- Swinging housing for a flat aerial on a drone controller; folds 90° to either side and stays where it is put.
- Datum: hinge axis, the mount's top face z = 0, y along the paddle.
- Mount: a 5.15 mm bore with a shoulder 2.3 below the face. Under it a 5 x 1.5 O-ring is to be squeezed to 1.2 by the 8 mm flange of a 2.2 x 6.5 thread-forming screw that turns with the paddle.
- A flat wall 6.25 behind the axis is the stop both ways. Its middle is hollowed to a radius of 6.45 for the paddle's round root, and a 2.4 mm channel there lets the lead out.
- Aerial: up to 35 x 6 x 0.4, centred at y = 29. Its 0.8 mm lead must pass the hinge without being pinched.
- Two paddles fold over each other, 5.5 apart in height; the other mount begins 61.75 mm away.
- Pulled at by hands. Annual need: 120,000.

The O-ring's squeeze sets the friction, so the paddle has to fix that squeeze. Its spigot is 3.5 mm long. The screw's flange tightens on the spigot's end and leaves 3.5 - 2.3 = 1.2 mm for the ring, however hard the screw is driven.

The paddle is 12.5 mm wide with straight sides, 6.25 mm from the axis, so a side lands flat on the stop wall at 90°. At 5 mm thick it leaves 0.5 mm between folded paddles, and it reaches 49.9 mm from the hinge.

PC-ABS lets radio waves through and is tough enough for a pulled hinge. The room for the aerial opens downward, with a step at its mouth for a 1 mm lid. Round the hinge the underside is hollowed, leaving a hub about 8 mm across. The lead curls round this hub as the paddle turns, so it bends gently instead of being nipped.

The model, in build123d:

```python
"""Antenna paddle."""

import math
from build123d import *

draft = 1.0
deep_draft = 0.6                                   # the spigot and the hub
pilot_d = 1.35
antenna_w = 12.5
antenna_l = 49.9
antenna_t = 5
platform_t = 4
spigot_d = 5
hub_d = 8.2


def slope(angle):
    return math.tan(math.radians(angle))


def rect(x0, x1, y0, y1, r=0):
    (x0, x1), (y0, y1) = sorted((x0, x1)), sorted((y0, y1))
    return [(x0, y0, r), (x1, y0, r), (x1, y1, r), (x0, y1, r)]


def outline(corners, z=0.0, inset=0.0):
    """Lines and arcs round anticlockwise corners (x, y, radius), moved in by inset. z may be a function of x and y."""
    lift = lambda p: Vector(p.X, p.Y, z(p.X, p.Y) if callable(z) else z)
    bends = []
    for before, (x, y, r), after in zip(corners[-1:] + corners[:-1], corners, corners[1:] + corners[:1]):
        u, v = (Vector(x, y) - Vector(*before[:2])).normalized(), (Vector(*after[:2]) - Vector(x, y)).normalized()
        turn = math.atan2(u.cross(v).Z, u.dot(v))
        inward = Vector(-u.Y - v.Y, u.X + v.X).normalized()
        p = Vector(x, y) + inward * (inset / math.cos(turn / 2))
        if not r:
            bends.append([lift(p)])
        elif abs(turn) < 1e-6:
            bends.append([lift(p - u * r), lift(p + v * r)])
        else:
            radius = max(r - math.copysign(1, turn) * inset, 0.3)
            back = radius * math.tan(abs(turn) / 2)
            bends.append([lift(p - u * back), lift(p + inward * math.copysign(radius / math.cos(turn / 2) - radius, turn)), lift(p + v * back)])
    edges = []
    for bend, following in zip(bends, bends[1:] + bends[:1]):
        if len(bend) > 1:
            edges.append(Edge.make_three_point_arc(*bend) if len(bend) == 3 else Edge.make_line(*bend))
        edges.append(Edge.make_line(bend[-1], following[0]))
    return Wire(edges)


def slab(corners, *levels):
    """A ruled loft through levels (z, inset), or (z, inset, corners) where the plan changes."""
    return Solid.make_loft([outline(level[2] if len(level) > 2 else corners, *level[:2]) for level in levels], ruled=True)


def drafted(corners, z0, z1, angle=draft, inset=0.0):
    """A plan at z0, narrowing toward z1."""
    return slab(corners, (z0, inset), (z1, inset + abs(z1 - z0) * slope(angle)))


def block(x0, x1, y0, y1, z0, z1, r=0, angle=0):
    return drafted(rect(x0, x1, y0, y1, r), z0, z1, angle)


def post(at, d, z0, z1, angle=draft):
    """A round boss or core pin from z0 to its tip at z1, where it is d across."""
    base, height = Plane((*at, z0), z_dir=(0, 0, z1 - z0)), abs(z1 - z0)
    return Solid.make_cone(d / 2 + height * slope(angle), d / 2, height, base) if angle else Solid.make_cylinder(d / 2, height, base)


def turned(*profile, at=(0, 0)):
    """A profile of (r, z) revolved about a vertical axis."""
    return Pos(*at) * Solid.revolve(Face(Wire.make_polygon([(r, 0, z) for r, z in profile])), 360, Axis.Z)


def pilot(at, z0, z1, d=pilot_d):
    """A blind hole for a thread-forming screw, with a lead-in at its mouth z0."""
    way = math.copysign(1, z1 - z0)
    return turned((0, z0 - way), (d / 2 + 0.2, z0 - way), (d / 2 + 0.2, z0), (d / 2, z0 + 0.3 * way), (d / 2, z1), (0, z1), at=at)


def cut(*tools):
    add(list(tools), mode=Mode.SUBTRACT)


paddle_plan = [(-antenna_w / 2, -antenna_w / 2, antenna_w / 2 - 0.05), (antenna_w / 2, -antenna_w / 2, antenna_w / 2 - 0.05), (antenna_w / 2, antenna_l, 0.8), (-antenna_w / 2, antenna_l, 0.8)]
paddle_room_plan = rect(-antenna_w / 2, antenna_w / 2, 5.5, antenna_l, 0.8)
spigot_l, paddle_roof_z = platform_t - 0.5, antenna_t - 1.1


def coax_window():
    """The coaxial lead enters under the root's roof and passes round the hub."""
    ring = post((0, 0), hub_d + 2.3, -1, paddle_roof_z - 0.7).fuse(block(-8, 8, -8, 2.5, -1, paddle_roof_z - 0.7, angle=draft), block(-3, 3, 0, 8, -1, paddle_roof_z - 0.7, angle=draft))
    return ring - post((0, 0), hub_d - 0.2, antenna_t, -2, deep_draft)


with BuildPart() as part:
    add(slab(paddle_plan, (0, 0), (antenna_t - 0.5, 0.06), (antenna_t, 0.4)))
    cut(drafted(paddle_room_plan, -1, 1, inset=0.95), drafted(paddle_room_plan, 0, paddle_roof_z, inset=1.7), coax_window())
    add(post((0, 0), spigot_d - 0.08, 0, -spigot_l, deep_draft))
    cut(pilot((0, 0), -spigot_l, 6.5 - spigot_l + 0.6, 1.75))

result = part.part
```
